An aluminium equipment rail crosses the elbow of a dispensing robot and carries its pump and valves. The rail needs a place for the dispenser's rating and warning labels, readable from the front.

- Rail: 45 mm high, with a 10 mm T-slot at mid-height along its front face. M8 slot nuts fit it.
- Label field: at least 80 × 30 mm, flat and free of screw heads.
- Length available along the slot: 150 mm.
- Room: nothing below the rail's underside. A 66 mm conduit runs along above the rail. Its clamp overhangs the front face, and its underside there is about 36 mm over the rail's top.
- It must not turn if knocked.
- Load: none but its own weight and the robot's movement.
- Environment: indoor, with resin drips and solvent wipes.

Nothing loads this part, so the cheapest flat piece will do: 4 mm mild steel, laser-cut with no bend, then powder-coated so that it can be wiped.

It is 100 mm long and 58 high. Two 9 mm holes for M8 screws sit 50 mm apart on the slot's line, and two screws stop it from turning.

The holes are low in the plate, 18 mm from its bottom edge and 40 from its top. That leaves the label field above the screw heads, where 80 × 30 mm fits. The bottom edge stays 4.5 mm above the rail's underside. The top stands 17.5 mm over the rail, about half way to the conduit's clamp.

Both upper corners are cut off, 8 mm along and 30 down.

The part in FreeCAD (millimetres):

```python
"""Rail plate, drawn lying flat: x along the slot from the forearm's middle plane, y up from the slot's line, z out from the rail's front face."""

import FreeCAD as App
import Part
from FreeCAD import Vector

CLEAR = {3: 3.4, 4: 4.5, 5: 5.5, 6: 6.6, 8: 9, 10: 11, 12: 13.5, 16: 17.5, 20: 24}
RAIL_PLATE_Y = (-230, -130)
RAIL_PLATE_SCREWS = [(-205, 0), (-155, 0)]


def hole(d, start, end, at):
    x, y = at
    return Part.makeCylinder(d / 2, end - start, Vector(x, y, start))


def outline(points):
    """A face through the points."""
    corners = [Vector(x, y, 0) for x, y in points]
    return Part.Face(Part.makePolygon(corners + corners[:1]))


thick = 4
left, right = RAIL_PLATE_Y
bottom, top = -18, 40
along, across = 8, 30  # cropped off both upper corners

sheet = outline([
    (left, bottom),
    (right, bottom),
    (right, top - across),
    (right - along, top),
    (left + along, top),
    (left, top - across),
]).extrude(Vector(0, 0, thick))

sheet = sheet.cut([hole(CLEAR[8], -1, thick + 1, at) for at in RAIL_PLATE_SCREWS])

result = sheet
Part.show(result)
```
